A small drone needs a red marker light halfway along each front arm, visible from below and from both sides; that makes 100,000 pieces a year. Measured up from the arm's lower edge at the middle of the lamp, a 1.2 mm cover strip, 9.6 mm wide, closes the arm's wire channel from z 0 to 1.2 and has a 7.5 x 4.2 mm window. The channel is 9.9 mm wide at the bottom, narrowing to 9.72 mm at z 4.1, between 1.3 mm side walls, and each wall has a notch 10.2 mm long and 2.25 mm high. The lamp board, 7.8 x 7.6 x 0.8 mm with two white LEDs on its lower face, must sit with that face at z 3.4; ribs in the arm at z 4.2 stop it from above. The cover goes on last and is screwed up from below. It is used outdoors.

One piece has to colour the light, fill three openings and carry the board. I mould it in red polycarbonate, which is clear and tough enough for an exposed edge.

The base is a 10 x 12.5 mm plate, 1 mm thick, lying on the cover from z 1.2 to 2.2. It reaches the arm's outer faces, so light also leaves sideways. A 7 x 4 mm plug fills the cover's window, and a 1.3 mm skirt on each side fills the rest of the wall notch, flush with the arm's sides.

Two end blocks rise to z 3.6 and carry the board's ends, which leaves 1.4 mm for the LEDs. Lips above them stand 7.9 mm apart and locate the board lengthwise; two side lips locate it across. The side lips stop at z 4.1, just short of the arm's ribs. The cover then keeps lens and board in place, with no glue or screws of their own.

The side lips are 0.85 mm thick and 7.8 mm apart, which makes 9.5 mm over both. At 7.65 mm apart, a board routed 0.1 mm too wide wouldn't go between them; at 9.75 mm over both, the channel, 9.72 mm wide at their tops, would pinch them.

Lens and board together are 2.4 + 0.8 = 3.2 mm high, and cover and ribs leave them 3.0 mm. The thin cover therefore bows by 0.2 mm and clamps the two, with the board's lower face at z 3.4. If they filled the 3.0 mm exactly, a board 0.08 mm too thin would lie loose; here it still bows the cover by 0.12 mm. The price is that the lens stands 0.2 mm below the arm's lower edge, and that a 0.25 mm slit stays open above the plate in each wall.

The mould parts at the plate's lower face. From there every upright face narrows, upward and downward, by 2 degrees on the plug and 0.5 degrees elsewhere.

CAD program (CadQuery, mm):

```python
"""Front lens."""

import cadquery as cq

FINE_DRAFT = 0.5
ARM_WALL = 1.3
FRONT_ARM = dict(half=6.25)
COVER_T = 1.2
LENS_L, LENS_WEB, LAMP_Z, LAMP_WINDOW = 10, 1.0, 3.4, (7, 4)
LAMP_BOARD = (7.8, 7.6, 0.8)
LAMP_CLAMP = 0.2  # the cover bows by this much, and clamps lens and board against the arm's ribs


def rise(width, length, z0, z1, at=(0, 0)):
    """Extrudes a rectangle from z0 to z1, narrowing by the draft angle on the way."""
    return cq.Workplane("XY", origin=(0, 0, z0)).center(*at).rect(width, length).extrude(z1 - z0, taper=FINE_DRAFT)


arm = FRONT_ARM

inner, top, seat = arm["half"] - ARM_WALL, COVER_T + LENS_WEB, LAMP_Z + LAMP_CLAMP

# the mould parts at COVER_T; plate, end blocks and end lips all start there, so that their outer faces stay in one plane
part = rise(LENS_L, 2 * arm["half"], COVER_T, top)
window = cq.Sketch().rect(*LAMP_WINDOW).vertices().fillet(0.5)
part = part.union(cq.Workplane("XY", origin=(0, 0, COVER_T)).placeSketch(window).extrude(-COVER_T, taper=2))
for side in (1, -1):
    part = (
        part
        .union(rise(1.7, 5.4, COVER_T, seat, at=(side * (LENS_L / 2 - 0.85), 0)))
        .union(rise(1.05, 5.4, COVER_T, seat + LAMP_BOARD[2], at=(side * (LENS_L - 1.05) / 2, 0)))
        .union(rise(5, 0.85, top, LAMP_Z + LAMP_BOARD[2] - 0.1, at=(0, side * (LAMP_BOARD[1] / 2 + 0.525))))
        .union(rise(LENS_L, ARM_WALL, COVER_T, 0, at=(0, side * (inner + ARM_WALL / 2))))
    )

result = part
```
